Leaves that collect in a turbine's spiral case are pulled out by hand through a port in its outer side. The neck is the short passage between the case and the port's flange. The way through must be at least 100 mm wide.

Datum: the axis of the case section, at the port's centre. The port points straight out from it.

- Case section: a steel cone 179 mm outside here, with a 2.1° half angle and a 4.76 mm wall. It has a 120 mm hand hole. Along its outer side it's nearly 170 mm long between weld seams.
- Port flange: 196 mm outside, 127 mm bore, its underside 97 mm from the datum, with a recess 139.9 mm wide whose floor is 107 mm from the datum.
- At 1.5 bar proof the bolted cover pulls outward with 1.9 kN.
- Wet inside and out, with grit and leaves.
- 100 a year.

A hand and a fistful of leaves should meet nothing to catch on. The neck is 139.7 mm outside with a 6.35 mm wall, so its 127 mm bore runs flush into the flange and is wider than the 120 mm hand hole. It also keeps clear of the case's seams on both sides.

Strength doesn't set the wall: 1.9 kN over 2,660 mm² is 0.7 MPa. S235 plate welds to case and flange.

The end on the case is a deep saddle. The neck is only 15 to 20 mm long where it meets the cone's crest, and about 44 mm at the sides, where the cone falls away. I cut that curve by laser in the flat, then roll the strip and weld it along its shortest side, which keeps the seam short. The saddle's edge is square to the plate and rests on its inner corner, so at the sides a groove opens outward for the weld. The other end enters the flange by 10 mm. From outside, that joint can't be welded all round: the flange overhangs the neck by 28 mm, and at the crest only 5 to 10 mm is open between it and the case, too little for a torch. So the neck has a 3 mm chamfer on its inner edge at the flange end, ground along the strip's straight edge before it's rolled. Weld the neck to the case first, with a bead no more than 4 mm high at the crest so that the flange still seats, then weld the flange from inside the bore, in the chamfer's groove, and grind that seam flush. Its 3 mm of weld carries the cover's 1.9 kN at 1.6 MPa.

The model, in FreeCAD:

```python
"""Port neck. The origin is on the port's axis at the flange's underside, 97 mm out from the datum.
Z points out of the port, X up, and Y along the case section toward its narrow end."""

import math
import FreeCAD as App
import Part
from FreeCAD import Vector

PLATE_6 = 6.35
PLATE_10 = 9.53
WELD_GAP = 0.1
CASE_Z = 328
INLET_R = 150 + PLATE_6
INLET_Y = 438
SEAMS = [  # wrap angle, radius to the section's middle, outside radius of the section
    (0, INLET_Y, INLET_R), (13, 433, 153), (34.5, 425, 148), (54.5, 418, 141), (74.5, 413, 135), (95, 409, 128),
    (117, 408, 125), (138, 408, 121), (158, 405, 116), (178, 402, 112), (198, 399, 108), (218, 396, 103),
    (238, 392, 98), (258, 388, 92), (278, 385, 87), (304, 376, 82), (347, 350, 76)]
PORT_SHELL, PORT_NECK_D, PORT_NECK_WALL, PORT_REACH = 14, 139.7, PLATE_6, 97
PORT_RECESS = 10
PORT_CHAMFER = 3  # on the inner edge at the flange end: the groove for the weld from inside the bore


def seam_middle(k):
    wrap, reach, _ = SEAMS[k]
    return App.Rotation(Vector(0, 0, 1), -wrap).multVec(Vector(0, -reach, CASE_Z))


def cone(n):
    """Length, first radius and half angle of shell n.
    Neighbours touch one sphere at their seam, so they meet in a flat mitre."""
    r = SEAMS[n - 1][2]
    length = (seam_middle(n) - seam_middle(n - 1)).Length
    return length, r, math.asin((r - SEAMS[n][2]) / length)


def cone_radius(n, x, depth=0):
    _, r, taper = cone(n)
    return (r - depth) / math.cos(taper) - x * math.tan(taper)


def tube(d, bore, z, height):
    outside = Part.makeCylinder(d / 2, height, Vector(0, 0, z))
    return outside.cut(Part.makeCylinder(bore / 2, height, Vector(0, 0, z)))


def torch_cut(plate, rim, kept):
    """Trims a rolled plate along a closed edge that is square to it, as it is cut in the flat. rim gives the point outside and the normal at an angle; kept lies on what stays."""
    marks = [rim(math.radians(a)) for a in range(0, 360, 5)]
    rails = []
    for out in (-PLATE_10, 1):
        curve = Part.BSplineCurve()
        curve.interpolate(Points=[point + normal * out for point, normal in marks],
                          PeriodicFlag=True, Parameters=[float(i) for i in range(len(marks) + 1)])
        rails.append(curve.toShape())
    parts, _ = plate.generalFuse([Part.makeRuledSurface(rails[0], rails[1])])
    return min(parts.Solids, key=lambda s: s.distToShape(Part.Vertex(kept))[0])


def neck_saddle(a):
    """A point of the port neck's saddle, so far round from the top, and the wall's normal. The inner edge stands on the shell."""
    normal = Vector(math.cos(a), math.sin(a), 0)
    inner = normal * (PORT_NECK_D / 2 - PORT_NECK_WALL)
    r = cone_radius(PORT_SHELL, cone(PORT_SHELL)[0] / 2 + inner.y, -WELD_GAP)
    return normal * (PORT_NECK_D / 2) + Vector(0, 0, math.sqrt(r ** 2 - inner.x ** 2) - PORT_REACH), normal


neck = tube(PORT_NECK_D, PORT_NECK_D - 2 * PORT_NECK_WALL, PORT_RECESS - PORT_REACH, PORT_REACH)
bore_r = PORT_NECK_D / 2 - PORT_NECK_WALL
neck = neck.cut(Part.makeCone(bore_r - 1, bore_r + PORT_CHAMFER + 1, PORT_CHAMFER + 2, Vector(0, 0, PORT_RECESS - PORT_CHAMFER - 1)))  # runs 1 past both ends of the chamfer
neck = torch_cut(neck, neck_saddle, Vector(PORT_NECK_D / 2, 0, PORT_RECESS))

result = neck
Part.show(result)
```
